A toothed belt runs round a pulley at each end of a robot's arm. The pulley needs a holder that can be shifted to tension the belt. The datum is the holder's back face.

- It slides in a slot 48 mm high and 69 mm deep, measured from that face. The belt passes on both sides, 22 mm from the middle.
- The pulley is 50 mm over its flanges. With its spacers it is 30.6 mm high, and it needs a little end play.
- It turns on a ground 10 mm h6 pin, 45 mm long, which must be held tight here and be replaceable.
- The pin's axis is 38 mm from the back face.
- Two M5 screws pull on the back, at ±11 mm in height, and reach 10 mm in. Two more push on it, 10 mm to each side.
- The belt pulls with up to 1,100 N, away from the back.

We need 240 a year.

The pull of 1,100 N is shared by two cheeks. Each is 8 mm thick and 30 mm wide, so beside the pin's hole there is 160 mm² of metal and 3.4 MPa. Low stress and a part that has to be slotted and bored point to 6061, milled from bar and anodised.

Height is the tight direction. The fork is 47 mm high in the 48 mm slot, so it slides without turning. The opening of 31 mm gives the pulley 0.4 mm of end play.

The back is 12 mm thick: the pulling screws get 10 mm of thread, and the pulley's flange clears its flat face by 1 mm. The flange's edges clear the 4.5 mm radius in the opening's corners by just under 0.5 mm, and by 0.37 mm when the end play is all on one side, so that radius must not grow. At 30 mm wide, the back still has metal where the pushing screws press, and the belt stays 7 mm away on each side.

The pin's hole is reamed to 9.97 mm, which grips an h6 pin, with a chamfer to start it. It goes right through, so the pin can be driven out again.

CAD program (CadQuery, mm):

```python
"""Idler fork."""

import cadquery as cq

LEAD_IN = 0.5
FORK, FORK_BASE, FORK_CHEEK, FORK_AXLE = (30, 48, 47), 12, 8, 38
AXLE_SEAT = 9.97
DIAMOND = 10
PULL_SCREW_D = 5

width, length, height = FORK

slot = (
    cq.Workplane("YZ")
    .center(FORK_BASE + length, 0)
    .rect(2 * length, height - 2 * FORK_CHEEK)
    .extrude(width, both=True)
    .edges("|X")
    .fillet(4.5)
)

# tapped holes, through the base
pull_holes = (
    cq.Workplane("XZ")
    .pushPoints([(0, -DIAMOND - 1), (0, DIAMOND + 1)])
    .circle(PULL_SCREW_D / 2)
    .extrude(-(FORK_BASE + 2))
)

fork = (
    cq.Workplane("XY")
    .box(width, length, height, centered=(True, False, True))
    .cut(slot)
    .faces(">Z")
    .workplane(origin=(0, FORK_AXLE, 0))
    .hole(AXLE_SEAT)  # reamed tight for an h6 pin, which slides through the bearings; the arm's slot shuts it in
    .faces(">Z")
    .edges("%CIRCLE")
    .chamfer(LEAD_IN)
    .cut(pull_holes)
)

result = fork
```
